Goods in a delivery robot's cargo bay slide forward when it brakes, and this part closes the bay's front end against them. The bay is 326 mm wide between two 2 mm side walls and 396 mm high between floor and roof plates; with the floor plate's top and the outside of the closed front as datum, each wall has M5 threads 17 mm back, at 31, 201 and 376 mm up, and the robot's body shell is fastened from inside the bay by two M4 screws 46 mm up and 70 mm to each side, which need 1 mm of freedom. Braking at 5 m/s² presses 35 kg of goods on it with 175 N; one goes in each robot, 50 a year.

The panel needs a flat face and a way to screw it to both walls, so one sheet with two bent flanges does everything.

- **Sheet:** 2 mm 5052, which bends without cracking at a 3 mm inside radius. Taking the 175 N as spread over the 326 mm span, the bending is 7.1 N m and the stress 27 MPa. It may bow by about 4 mm.
- **Flanges:** 26 mm deep, pointing into the bay, with three 5.5 mm holes each, 17 mm back from the face. That is far enough from the bend for a flat seat, and a driver reaches the screws from inside the bay.
- **Height:** 395 mm, so 0.5 mm stays free at floor and roof and the cut edges never decide the fit.
- **Shell holes:** two of 6 mm, for M4 screws under large washers, which take up the shell's scatter.

Laser cutting makes all holes in one go, with no tool to pay for.

CAD program (FreeCAD, mm):

```python
"""Bay front, in the robot's place: the floor plate's top is at z = 389 and the closed front's outside at x = -202; +x points back into the bay."""

import FreeCAD as App
import Part
from FreeCAD import Vector

AFT = Vector(1, 0, 0)
SIDES = (-1, 1)
CLEAR = {3: 3.4, 4: 4.5, 5: 5.5, 6: 6.6, 8: 9}  # ISO 273 clearance holes
FLOAT_HOLE = 6  # for an M4 screw under a large washer, where a formed shell meets the frame
PANEL_T = 2
TAB, TAB_HOLE = 26, 17  # flanges of the 2 mm panels, and their screws from the outer face
BAY_Z = (389, 785)
BAY_HALF = 163
BAY_FRONT = -202
LINER_SCREWS = (420, 590, 765)
BELLY_LUGS = (70, 435)


def across(side):
    return Vector(0, side, 0)


def drill(shape, places, d, depth):
    """Each place is a point on the surface and the way into the metal."""
    return shape.cut([Part.makeCylinder(d / 2, depth, point, way) for point, way in places])


def rounded_block(front, back, half, radius, low, high):
    """A block across the robot, with its two upright front edges rounded."""
    block = Part.makeBox(back - front, 2 * half, high - low, Vector(front, -half, low))
    corners = [
        e for e in block.Edges
        if abs(e.CenterOfMass.x - front) < 1e-3 and abs(abs(e.CenterOfMass.y) - half) < 1e-3
    ]
    return block.makeFillet(radius, corners)


def cross_panel(face, half, heights):
    """A panel across the robot with a flange at each side; the flanges point aft from its outer face."""
    bend = 1.5 * PANEL_T + 1  # radius at the middle of the metal
    outside = rounded_block(face, face + TAB, half, bend + PANEL_T / 2, *heights)
    inside = rounded_block(face + PANEL_T, face + TAB, half - PANEL_T, bend - PANEL_T / 2, *heights)
    return outside.cut(inside)


def tab_holes(x, half, heights):
    return [(Vector(x, side * half, z), across(-side)) for side in SIDES for z in heights]


BELLY_HOLES = [(Vector(BAY_FRONT, side * BELLY_LUGS[0], BELLY_LUGS[1]), AFT) for side in SIDES]

front = cross_panel(BAY_FRONT, BAY_HALF, (BAY_Z[0] + 0.5, BAY_Z[1] - 0.5))
front = drill(front, tab_holes(BAY_FRONT + TAB_HOLE, BAY_HALF, LINER_SCREWS), CLEAR[5], PANEL_T)
front = drill(front, BELLY_HOLES, FLOAT_HOLE, PANEL_T)

result = front
Part.show(result)
```
